We need the lower cover of a small robot servo. It closes the electrics room, anchors the case screws and lets the lead out. Datum: output axis, y toward the motor, z 0 at the underside by the output.

- It meets the case above at z 5.1: outline 19.6 x 35.8 mm, y -8.8 to 27, with a lip reaching 0.6 mm down.
- Circuit board: 17 mm wide, underside at z 3.1.
- Motor: 12 x 10 mm can at (-3.43, 18.54). Its rear face is at z 0.1, and the wires on its tags reach z -0.9.
- Four 1.4 mm tapping screws come from above at x ±7.85, y -5.6 and 25, with tips at z 1.2.
- The lead leaves on the output axis in a soft grommet with a 4.3 mm stem, 3.3 mm long, and a 6.4 mm flange. A tug on the lead ends here.
- A frame key, 2 mm wide and 1.5 mm deep and tall, enters the lower edge at y -8.8.
- Nothing may reach below z -5.

One flat floor deep enough for the motor's wires would thicken the output end as well. I step it instead. Near the output the 0.8 mm floor has its underside at z 0. From y 8.3 on it drops by 1.8 mm, so its inside lies at z -1.0, just clear of the wires.

The lead gets a boss 5.8 mm across and 3.5 mm tall. Its bore is 4.2 mm at the floor, so the grommet's stem is 0.1 mm tight, and the flange rests on the floor to take a tug.

The screws cut their own threads in 1.12 mm pilot holes and reach 3.9 mm into them. PA6-GF30 holds such threads well, and a moulding forms the boss, step and holes in the line of draw. Small ledges lie 0.1 mm under the board and stop it sagging. The frame's key has a round-ended notch 2.3 mm wide, 2.3 mm deep and 1.6 mm tall. The depth is for the key's square corners: 1.5 mm in, the notch is still 2.19 mm wide. If it were 2.0 mm deep, the round end would leave only 1.90 mm there and stop the key 0.08 mm short.

The part in build123d (millimetres):

```python
"""Bottom case."""

import math
from collections import namedtuple
from build123d import *

def polar(radius, degrees, about=(0, 0)):
    return about[0] + radius * math.cos(math.radians(degrees)), about[1] + radius * math.sin(math.radians(degrees))


LENGTH = 35.8
WIDTH = 19.6
NEAR_Y = -8.8  # output end of the case, from the output axis
FAR_Y = NEAR_Y + LENGTH
NEAR_R = 4.5
FAR_R = 2.0
BOTTOM_H = 5.1
STEP_H = 1.8  # under the motor
STEP_Y = 8.3
STEP_INSET = 0.1
EDGE_R, BLEND_R = 0.3, 0.2  # outer edges; rim of the notch
NOTCH_W, NOTCH_H = 2.3, 1.6
NOTCH_DEPTH = 2.3  # lets the key's square corners in past the start of the round end
BOSS_D, BOSS_H = 5.8, 3.5  # cable boss
BOSS_BORE = 4.2  # passes the twisted lead and its contacts
WALL, SKIN, RIB = 1.1, 0.8, 0.8  # side walls; floor; ledges
ROOM_R, FLOOR_R = 0.4, 0.25  # inside corners
DRAFT = 0.5
LIP_INSET, LIP_H, LIP_PLAY, LIP_GAP = 0.55, 0.6, 0.03, 0.1  # stepped lip at the seam
Screw = namedtuple("Screw", "d pitch length head_d head_h")
CASE_SCREW = Screw(1.4, 0.45, 20, 2.1, 0.9)
PILOT = 0.8
TIP_ROOM = 0.5
SCREW_SPAN = 15.7
SCREW_NEAR_Y = -5.6
SCREW_FAR_Y = 25.0
SCREWS = [(side * SCREW_SPAN / 2, y) for y in (SCREW_NEAR_Y, SCREW_FAR_Y) for side in (-1, 1)]
COLUMN_R = 1.6
RECESS_Z = 21.2
Stage = namedtuple("Stage", "module pinion wheel face pressure_angle pinion_tip wheel_tip thickness pinion_root_gap")
STAGE_1 = Stage(0.25, 9, 42, 1.5, 20, 1.4, 0.55, 1.93, 0.08)
STAGE_2 = Stage(0.3, 9, 38, 2.0, 20, 1.4, 0.55, 1.93, 0.09)
STAGE_3 = Stage(0.4, 9, 28, 2.9, 25, 1.15, 0.8, 1.7, 0.08)
STAGE_4 = Stage(0.5, 9, 29, 5.2, 20, 1.25, 0.55, 1.7, 0.16)


def centres(stage):
    return stage.module * (stage.pinion + stage.wheel) / 2


TO_THIRD, TO_SECOND, TO_FIRST, TO_MOTOR = 75, 132, 40, 186
THIRD_AT = polar(centres(STAGE_4), TO_THIRD)
SECOND_AT = polar(centres(STAGE_3), TO_SECOND, THIRD_AT)
FIRST_AT = polar(centres(STAGE_2), TO_FIRST, SECOND_AT)
MOTOR_AT = polar(centres(STAGE_1), TO_MOTOR, FIRST_AT)
END_PLAY = 0.2
WHEEL_ROOM_R = 7.85
LEAD_IN = 0.3
PIN_LEAD = 0.15
MOTOR_D = 12.0
MOTOR_FLATS = 10.0
BOARD_Z = 3.1
LEDGE_X, LEDGE_YS, BOARD_PLAY = 7.9, (-2.4, 10.1), 0.1
DOWN = (Align.CENTER, Align.CENTER, Align.MAX)
BEYOND = 12  # a cutter's run past the piece


def level(z):
    return Plane.XY.offset(z)


def slope(height, angle=DRAFT):
    return height * math.tan(math.radians(angle))


def case_outline(inset=0.0):
    with BuildSketch() as outline:
        with Locations((0, (NEAR_Y + FAR_Y) / 2)):
            Rectangle(WIDTH - 2 * inset, LENGTH - 2 * inset)
        fillet(outline.vertices().group_by(Axis.Y)[0], NEAR_R - inset)
        fillet(outline.vertices().group_by(Axis.Y)[-1], FAR_R - inset)
    return outline.sketch


def corner_blocks(radius, screws=SCREWS):
    """The case's corners, rounded about their screws."""
    reach = BEYOND / 2 - radius
    with BuildSketch() as blocks:
        with Locations([(x + math.copysign(reach, x), y + math.copysign(reach, y)) for x, y in screws]):
            RectangleRounded(BEYOND, BEYOND, radius)
    return blocks.sketch


def room_outline(inset=WALL, column=COLUMN_R, rounded=True):
    """The inside of the case, between the screw columns."""
    outline, blocks = case_outline(inset), corner_blocks(column)
    with BuildSketch() as room:
        add(outline)
        add(blocks, mode=Mode.SUBTRACT)
        if rounded:
            Circle(WHEEL_ROOM_R)
            offset(amount=-ROOM_R)
            offset(amount=ROOM_R)
    return room.sketch


def notch_outline(grow=0.0):
    with BuildSketch() as notch:
        with Locations((0, NEAR_Y)):
            SlotOverall(2 * (NOTCH_DEPTH + grow), NOTCH_W + 2 * grow, rotation=90)
    return notch.sketch


def notch_rim(case, z):
    edges = case.edges().filter_by_position(Axis.Z, z - BLEND_R / 10, z + BLEND_R / 10)
    return edges.filter_by_position(Axis.X, -NOTCH_W, NOTCH_W).filter_by_position(Axis.Y, NEAR_Y, NEAR_Y + NOTCH_DEPTH + BLEND_R)


def motor_outline(grow=0.0):
    with BuildSketch() as can:
        Circle(MOTOR_D / 2 + grow)
        Rectangle(MOTOR_FLATS + 2 * grow, MOTOR_D + BEYOND, mode=Mode.INTERSECT)
    return can.sketch


floor_z = SKIN - STEP_H
with BuildPart() as bottom:
    extrude(level(BOTTOM_H) * case_outline(), -BOTTOM_H, taper=DRAFT)
    fillet(bottom.edges().group_by(Axis.Z)[0], EDGE_R)
    with BuildPart() as step:
        with BuildSketch(level(SKIN)):
            add(case_outline(STEP_INSET))
            with Locations((0, STEP_Y)):
                Rectangle(2 * WIDTH, LENGTH, align=(Align.CENTER, Align.MIN), mode=Mode.INTERSECT)
        extrude(amount=-STEP_H - SKIN, taper=DRAFT)
        fillet(step.edges().group_by(Axis.Z)[0], EDGE_R)
    with BuildPart() as boss:
        Cone(BOSS_D / 2 - slope(BOSS_H), BOSS_D / 2, BOSS_H, align=DOWN)
        fillet(boss.edges().group_by(Axis.Z)[0], EDGE_R)

    # Board room, motor well and rebate
    with BuildPart(mode=Mode.SUBTRACT) as room:
        extrude(level(BOTTOM_H) * room_outline(), SKIN - BOTTOM_H, taper=DRAFT)
        fillet(room.edges().group_by(Axis.Z)[0], FLOOR_R)
        extrude(level(SKIN) * notch_outline(WALL), NOTCH_H, taper=DRAFT, mode=Mode.SUBTRACT)
    with BuildSketch(level(SKIN)):
        add(room_outline(WALL + FLOOR_R + STEP_INSET, COLUMN_R + FLOOR_R + STEP_INSET))
        with Locations((0, STEP_Y + WALL)):
            Rectangle(2 * WIDTH, LENGTH, align=(Align.CENTER, Align.MIN), mode=Mode.INTERSECT)
    extrude(amount=floor_z - SKIN, taper=DRAFT, mode=Mode.SUBTRACT)
    extrude(Pos(*MOTOR_AT, SKIN + FLOOR_R) * motor_outline(END_PLAY), floor_z - SKIN - FLOOR_R, taper=DRAFT, mode=Mode.SUBTRACT)
    extrude(level(BOTTOM_H) * room_outline(LIP_INSET - LIP_PLAY, COLUMN_R - LIP_GAP, False), -LIP_H - LIP_GAP, taper=DRAFT, mode=Mode.SUBTRACT)

    # Ledges under the board
    ledge_w, z = WIDTH / 2 - WALL / 2 - LEDGE_X, BOARD_Z - BOARD_PLAY
    for y, foot in zip(LEDGE_YS, (SKIN, floor_z)):
        with BuildSketch(level(foot)):
            with GridLocations(2 * LEDGE_X + ledge_w, 0, 2, 1):
                with Locations((0, y)):
                    Rectangle(ledge_w, RIB + 2 * slope(z - foot))
        extrude(amount=z - foot, taper=DRAFT)

    with Locations((0, 0, SKIN)):
        Cone(BOSS_BORE / 2 - slope(BOSS_H + SKIN), BOSS_BORE / 2, BOSS_H + SKIN, align=DOWN, mode=Mode.SUBTRACT)
        Cone(BOSS_BORE / 2 - PIN_LEAD, BOSS_BORE / 2 + LEAD_IN, LEAD_IN + PIN_LEAD, align=DOWN, mode=Mode.SUBTRACT)
    with Locations([(x, y, BOTTOM_H) for x, y in SCREWS]):  # pilot holes
        Cylinder(PILOT * CASE_SCREW.d / 2, BOTTOM_H - RECESS_Z + CASE_SCREW.length + TIP_ROOM, align=DOWN, mode=Mode.SUBTRACT)
        Cone(PILOT * CASE_SCREW.d / 2, CASE_SCREW.d / 2, PIN_LEAD, align=DOWN, mode=Mode.SUBTRACT)
    extrude(level(NOTCH_H) * notch_outline(), -NOTCH_H, taper=-DRAFT, mode=Mode.SUBTRACT)
    fillet(notch_rim(bottom, 0), BLEND_R)

result = bottom.part
```
